Payloads hang from two 12 mm carbon tubes under a drone. Four of these pieces hold the tubes to cross bars above. Origin: the tube's axis, which runs along y; x points away from the aircraft's middle; mm.

- The bar's underside is at z 9.5. The bar is 10 wide and ends at x −3 with the tubes 160 apart, at x +2 with 150.
- Its middle lies at y +5 at some corners and y −5 at others; one design must serve all.
- The bar has M3 threads every 10 along x. With the tubes 160 apart they fall at x −20, −30 and −40; with 150, at −15, −25 and −35. Users switch between the two.
- At one corner, where the bar's middle is at y +5, the holder of the payload's socket is screwed to the same bar. Its tongue lies flat under the bar from y +1 to beyond the bar's edge, and ends at x −46 with the tubes 160 apart, at x −41 with 150.
- The tube must be held without drilling and come out for repair.
- Load: 100 N down, when two hangers carry a 10 kg payload at 2 g.
- 400 a year.

The tube is gripped by a slit ring with a 2.5 mm wall, so it needs no hole. One M3 screw, 13 mm below the axis, closes the 2 mm slit; it passes one half of the lug and threads into the other.

From the ring a foot 3.5 mm thick reaches inward to x −35 and lies flat under the bar. Slots with 5 mm of travel take the screws at either tube spacing. There are two rows of them, at y ±5, so the same piece fits a bar on either side of its middle; each hanger uses one row.

The socket's holder limits the foot's length. A foot that used the threads at x −40 and −35 would have to reach x −45, and with the tubes 150 apart it would run 4 mm into the holder. So the inner slots take the threads at x −30 and −25, which leaves 1.6 mm between them and the outer slots, and the foot clears the holder by 6 mm.

Bending is worst at the outer screw with the tubes 160 mm apart: 100 N × 20 mm = 2 N m. Both slots cut the 20 mm foot there, leaving 13.2 mm, which gives 2,000/(13.2 × 3.5²/6) = 74 MPa. Aluminium 6061-T6 carries that with a wide margin. The piece is milled and anodised.

The model, in build123d:

```python
"""Rail hanger."""

import math
from build123d import *

M3_CLEAR = 3.4
LUG_W = 10
LUG_FILLET = 3.2
SLIT = 2
RAIL_D = 12
RAIL_SHIFT = 5
HANGER_W, HANGER_DROP, HANGER_FOOT, HANGER_REACH, HANGER_SCREWS, HANGER_ROW = 20, 9.5, 3.5, 35, (-30, -20), 5  # the foot ends short of the socket's holder
CLAMP_WALL = 2.5
X = Vector(1, 0, 0)
ON_BASE = (Align.CENTER, Align.CENTER, Align.MIN)


def on(point, normal):
    """The place at a point whose z is that normal."""
    return Plane(Vector(point), z_dir=normal).location


def rod(point, along, d, length, mode=Mode.ADD):
    with Locations(on(point, along)):
        Cylinder(d / 2, length, align=ON_BASE, mode=mode)


def hole(point, along, d, depth):
    rod(point, along, d, depth, Mode.SUBTRACT)


def block(x, y, z, mode=Mode.ADD):
    """A box between two values of x, y and z."""
    with Locations((sum(x) / 2, sum(y) / 2, sum(z) / 2)):
        Box(abs(x[1] - x[0]), abs(y[1] - y[0]), abs(z[1] - z[0]), mode=mode)


def both(half):
    return (-half, half)


def inside_corners(sketch, radius):
    """The corners at which a lug leaves a circle of that radius."""
    return [v for v in sketch.vertices() if abs(math.hypot(v.X, v.Y) - radius) < 1e-4 and min(abs(v.X), abs(v.Y)) > 1e-4]


def clamp_ring(d, top):
    """A slit ring about y with a flat top, and its lug below."""
    r = d / 2 + CLAMP_WALL
    with BuildSketch(Plane.XZ) as ring:
        Circle(r)
        Rectangle(LUG_W, r + 8, align=(Align.CENTER, Align.MAX))
        fillet(inside_corners(ring, r), LUG_FILLET)
        Rectangle(2 * r, top, align=(Align.CENTER, Align.MIN))
        Circle(d / 2, mode=Mode.SUBTRACT)
        Rectangle(SLIT, r + 9, align=(Align.CENTER, Align.MAX), mode=Mode.SUBTRACT)
    return ring.sketch


def clamp_screw_z(d):
    return -d / 2 - CLAMP_WALL - 4.5


with BuildPart() as p:
    extrude(clamp_ring(RAIL_D, HANGER_DROP), HANGER_W / 2, both=True)
    block((-HANGER_REACH, -RAIL_D / 2), both(HANGER_W / 2), (HANGER_DROP - HANGER_FOOT, HANGER_DROP))
    with BuildSketch(Plane.XY.offset(HANGER_DROP)):
        with Locations(*[(x + RAIL_SHIFT / 2, y) for x in HANGER_SCREWS for y in both(HANGER_ROW)]):
            SlotCenterToCenter(RAIL_SHIFT, M3_CLEAR)
    extrude(amount=-HANGER_FOOT, mode=Mode.SUBTRACT)
    hole((0, 0, clamp_screw_z(RAIL_D)), X, M3_CLEAR, LUG_W / 2)
    hole((0, 0, clamp_screw_z(RAIL_D)), -X, 3, LUG_W / 2)

result = p.part
```
